This piece holds a projector upright on the base board of a resin printer. Measure from the lens axis, x to the right, y to the back, z up from the board. The board has M6 threads at x 132.5 and 182.5, y -75 and 0. The projector's plate has its back at x 86, spans y -107.5 to 42.5, and has M6 threads at y -82.5 and 17.5, z 105 and 175. It must shift 5 mm up and down for focus, standing on two screws at x 78.5, y -99.5 and 34.5, whose feet rest at z 23. A key must reach M3 heads in its back at y -68 and 28, z 95 and 122. They hold the projector's cover, which moves with the plate; its right edge is at x 71 and reaches down to z 20. The whole must slide 10 mm forward or back. The projector weighs 3 kg, centred 50 mm left of the plate's back. Twenty are needed a year.

An L does the job: a foot under the focus screws and an upright behind the plate. The focus screws fix the foot's height at 23 mm. At 20 a year I mill it from one block of 6061 aluminium, half the profile from each end, so there is no joint to creep out of square. The step left of the upright is milled from the left, with the upright's slots, since its inner corner must be sharp: the focus screws' feet, 12 mm wide, stand 1.5 mm off the upright.

The upright is 10 mm thick. The projector bends it with 1.5 N m; across four slots 124 mm of width remain, and 1500 / (124 x 10² / 6) is 0.7 MPa. Stiffness matters more, so a solid slope joins it to the foot up to 78 mm, over the full width.

Two slots 120 mm long in the foot let the bracket slide at least 14 mm each way. Vertical slots with 10 mm between end centres give the focus travel, and four more pass the key to the M3 heads.

The foot's left end is at x 71.5, 0.5 mm back from the cover's edge, which hangs 3 mm below the foot's top. With the end at x 71 too, the cover would slide past with no gap and could catch. The focus screws' feet begin at 72.5, so they still stand wholly on the foot.

The model, in FreeCAD:

```python
"""Angle bracket. The origin is on the board, at x 71, y -107.5 from the lens axis, in line with the cover's right edge."""

import FreeCAD as App
import Part
from FreeCAD import Vector

CLEARANCE = {3: 3.4, 4: 4.5, 5: 5.5, 6: 6.6}
STAND_L, STAND_W, STAND_H, STAND_FOOT, STAND_WALL, STAND_R = 124, 150, 197, 23, 10, 10.5
STAND_GUSSET_X, STAND_GUSSET_Z = 48, 78
STAND_GAP = 0.5  # between the foot's left end and the cover, which slides past it
STAND_SLOTS, STAND_SLOT_L = (61.5, 111.5), 120
PLATE_T = 15
FOCUS = 10
PLATE_SCREWS = [(y, z) for y in (25, 125) for z in (105, 175)]
COVER_Y = 35
COVER_W = 105
COVER_INSERT = 4.5
COVER_SCREWS = [(y, z) for y in (COVER_Y + COVER_INSERT, COVER_Y + COVER_W - COVER_INSERT) for z in (95, 122)]
BACK = Vector(0, 1, 0)


def prism(corners, depth):
    """A solid from corners (x, z) or (x, z, radius), extruded to the back."""
    points = [Vector(c[0], 0, c[1]) for c in corners]
    solid = Part.Face(Part.makePolygon(points + points[:1])).extrude(BACK * depth)
    for x, z, radius in (c for c in corners if len(c) == 3):
        middle = Vector(x, depth / 2, z)
        edges = [e for e in solid.Edges if e.CenterOfMass.distanceToPoint(middle) < 0.01]
        solid = solid.makeFillet(radius, edges)
    return solid


def slot(start, end, width, depth):
    """A slot between two arc centres, extruded along the vector depth."""
    along = (end - start).normalize() * (width / 2)
    across = along.cross(Vector(depth).normalize())
    edges = [
        Part.Arc(start + across, start - along, start - across).toShape(),
        Part.LineSegment(start - across, end - across).toShape(),
        Part.Arc(end - across, end + along, end + across).toShape(),
        Part.LineSegment(end + across, start + across).toShape(),
    ]
    return Part.Face(Part.Wire(edges)).extrude(depth)


back = PLATE_T + STAND_WALL
side = [(STAND_GAP, 0), (STAND_L, 0), (STAND_L, STAND_FOOT), (STAND_GUSSET_X, STAND_FOOT, STAND_R), (back, STAND_GUSSET_Z, 40), (back, STAND_H), (PLATE_T, STAND_H), (PLATE_T, STAND_FOOT), (STAND_GAP, STAND_FOOT)]
bracket = prism(side, STAND_W)

reach = (STAND_SLOT_L - CLEARANCE[6]) / 2
for x in STAND_SLOTS:
    bracket = bracket.cut(slot(Vector(x, STAND_W / 2 - reach, 0), Vector(x, STAND_W / 2 + reach, 0), CLEARANCE[6], Vector(0, 0, STAND_FOOT)))

# slots for focusing, and the way to the cover's screws
for y, z in PLATE_SCREWS + COVER_SCREWS:
    bracket = bracket.cut(slot(Vector(PLATE_T, y, z - FOCUS / 2), Vector(PLATE_T, y, z + FOCUS / 2), CLEARANCE[6], Vector(STAND_WALL, 0, 0)))

result = bracket.removeSplitter()
Part.show(result)
```
